A 32 g satellite antenna with a compass stands 160.5 mm above the roof of a spray drone on an 8 mm tube, and this part holds the tube upright with its foot 35 mm above the roof. The roof is a 1.5 mm plate with three 3.4 mm holes on an 11.5 mm radius, reached from below, and a grommet with an 8 mm flange is centred 29 mm from the mast's axis. Users will knock the antenna, so allow 20 N sideways at its height, in spray and wash water; the year's need is 150.

A knock of 20 N at 160 mm puts 3.2 N m on the roof, and nothing magnetic may stand near the compass. I turn the base from 6061 bar and anodise it.

The flange is 32 mm across, which clears the grommet. If it tips about its edge, the far screw is 27.5 mm away and pulls about 120 N. At 6 mm thick the flange takes M3 threads right through, so the screws come from below and no nuts are needed.

A 13 mm stem rises to 60 mm. Its bore is 8.1 mm wide and 25 mm deep, so the tube's foot lands at 35 mm, with 0.05 mm all round for glue. The stem sees about 14 MPa just above the flange. A 1 mm cone where it meets the flange avoids a sharp corner.

The part in FreeCAD (millimetres):

```python
"""Mast base."""

import math
import FreeCAD as App
import Part
from FreeCAD import Vector

SLIP = 0.05  # gap for glue, all round the tube
MAST_D = 8
MAST_BASE_D, MAST_BASE_T, MAST_STEM_D, MAST_BASE_H, MAST_GRIP, MAST_SCREW_R = 32, 6, 13, 60, 25, 11.5
Z = Vector(0, 0, 1)


def polar(radius, angle):
    """A point at a radius and angle."""
    c, s = math.cos(math.radians(angle)), math.sin(math.radians(angle))
    return (radius * c, radius * s)


def hole(at, way, d, depth):
    return Part.makeCylinder(d / 2, depth, Vector(*at), way)


def turned(profile):
    """A half section of (radius, height) points, ready to revolve about z."""
    points = [Vector(r, 0, h) for r, h in profile]
    return Part.Face(Part.makePolygon(points + points[:1]))


def mast_screws():
    return [polar(MAST_SCREW_R, 90 + 120 * k) for k in range(3)]


def mast_base_profile():
    flange, stem = MAST_BASE_D / 2, MAST_STEM_D / 2
    return [(stem - 1, MAST_BASE_H), (stem, MAST_BASE_H - 1), (stem, MAST_BASE_T + 1), (stem + 1, MAST_BASE_T), (flange, MAST_BASE_T), (flange, 0)]


base = turned([*mast_base_profile(), (0, 0), (0, MAST_BASE_H)]).revolve(Vector(0, 0, 0), Z, 360)
base = base.cut(hole((0, 0, MAST_BASE_H), -Z, MAST_D + 2 * SLIP, MAST_GRIP))
for x, y in mast_screws():
    base = base.cut(hole((x, y, 0), Z, 3, MAST_BASE_T))

result = base.removeSplitter()
Part.show(result)
```
